A spring-applied motor brake squeezes its friction disc between a moving armature and this fixed plate. Datum: the plate's face toward the disc; angles run from the coil's leads.

- The disc bears on it between 15.3 and 17.5 mm radius, with 114 N.
- The disc's boss, 29 mm across, reaches 2.5 mm past the datum face and turns freely.
- Three spacers, 6.3 mm across, stand against the same face, 21.2 mm from the axis at 60°, 180° and 300°. M3 screws clamp the plate on them.
- The brake's air gap depends on disc and spacers meeting one flat face.
- Two 1.1 mm wires pass at 0°, 23 mm from the axis.
- Braking puts up to 0.65 Nm into the plate.
- Room: a 52 mm bore; 2.5 mm of depth for the plate, and 5.7 mm where its screw heads stand.
- 10,000 a year.

Flatness matters here more than thickness, because disc and spacers share one face and the plate's own thickness doesn't enter the air gap. The plate is blanked from mild steel and ground on both faces.

It is 50 mm across, with a 30 mm hole that clears the disc's boss by 0.5 mm and still backs the whole friction rim. Three 3.4 mm holes take the screws. A round-ended notch, 5 mm wide, reaches in to 20.5 mm from the axis and lets the wires past.

At 1.8 mm thick it bends little. Each 37 mm span between screws carries 38 N; taken as a built-in beam it sees 38 x 37 / 12 = 117 Nmm, or about 33 MPa across the screw hole. Braking torque adds only 0.65 / 0.0212 / 3 = 10 N at each screw.

The part in CadQuery (millimetres):

```python
"""End plate."""

import cadquery as cq

CLEAR = {2.5: 2.9, 3: 3.4}
BRAKE_D = 50
WIRE_SLOT_W = 5
WIRE_NOTCH_AT = 21.5
BRAKE_R = 21.2
SPACER_ANGLE = 60
PLATE_T = 1.8
PLATE_HOLE = 30


def brake_plate(hole, thickness):
    """The outline that armature and end plate share, with a notch for the coil's leads."""
    notch = (
        cq.Workplane("XY")
        .center(WIRE_NOTCH_AT + WIRE_SLOT_W, 0)
        .slot2D(2 * WIRE_SLOT_W + 2, WIRE_SLOT_W)
        .extrude(thickness)
    )
    return (
        cq.Workplane("XY")
        .circle(BRAKE_D / 2)
        .circle(hole / 2)
        .extrude(thickness)
        .cut(notch)
    )


plate = (
    brake_plate(PLATE_HOLE, PLATE_T)
    .faces(">Z")
    .workplane(origin=(0, 0, 0))
    .polarArray(BRAKE_R, SPACER_ANGLE, 360, 3)
    .hole(CLEAR[3])
)

result = plate
```
